Beside the gluing section of a veneer line, people must be kept from leaning over onto the running belts. A barrier stands on the girder there.

- Datum: the girder's top. The girder is 152.4 mm wide, with 12 mm corner radii. The barrier's plane is 45 mm outside the girder's middle.
- It must close off at least 2.4 m along the girder and reach at least 1.2 m above it.
- An intermediate rail will be welded between its ends 790 mm up. Three short bars rise from that rail to the barrier's top, one in the middle and one 620 mm to each side.
- People lean on the top with 300 N per metre, outward or inward.
- No sharp corners or open ends where hands go.
- One on each side of the line, 20 a year.

Leaning people bend the two legs at their feet, so I size those first. 300 N/m over 2.48 m is 744 N, or 372 N for each leg, and at 1.24 m that makes 461 N·m. A tube of 38.1 x 3.2 mm then sees 163 MPa, within the 235 of its steel. It is also a good size to grip.

Legs and top are one tube with two bends, about 4.9 m of it. Welded corners would need grinding smooth, and this way the only open ends are those that the girder closes. The bends have an 80 mm radius, about twice the tube's diameter.

On the girder, a leg's outside is 64 mm from the middle, just where the rounded corner begins, so the whole end of the leg stands on the flat.

CAD program (OpenSCAD, mm):

```openscad
// Railing.

$fn = 128;

HANDRAIL_D = 38.1;
HANDRAIL_WALL = 3.2;
RAIL_BEND = 80;
RAILING = [2480, 1240];
eps = 0.01;

// A round bar bent in the xy plane into a hoop that stands on y = 0.
module arch(size, d, radius, over = 0) {
    width = size[0];
    height = size[1];

    for (side = [0, 1])
        mirror([side, 0, 0]) {
            // leg
            translate([width / 2, -over, 0])
                rotate([-90, 0, 0])
                    cylinder(d = d, h = height - radius + over + eps);
            // bend
            translate([width / 2 - radius, height - radius, 0])
                rotate_extrude(angle = 90)
                    translate([radius, 0])
                        circle(d = d);
        }

    // top rail
    translate([0, height, 0])
        rotate([0, 90, 0])
            cylinder(d = d, h = width - 2 * radius + 2 * eps, center = true);
}

difference() {
    arch(RAILING, HANDRAIL_D, RAIL_BEND);
    arch(RAILING, HANDRAIL_D - 2 * HANDRAIL_WALL, RAIL_BEND, over = 1);
}
```
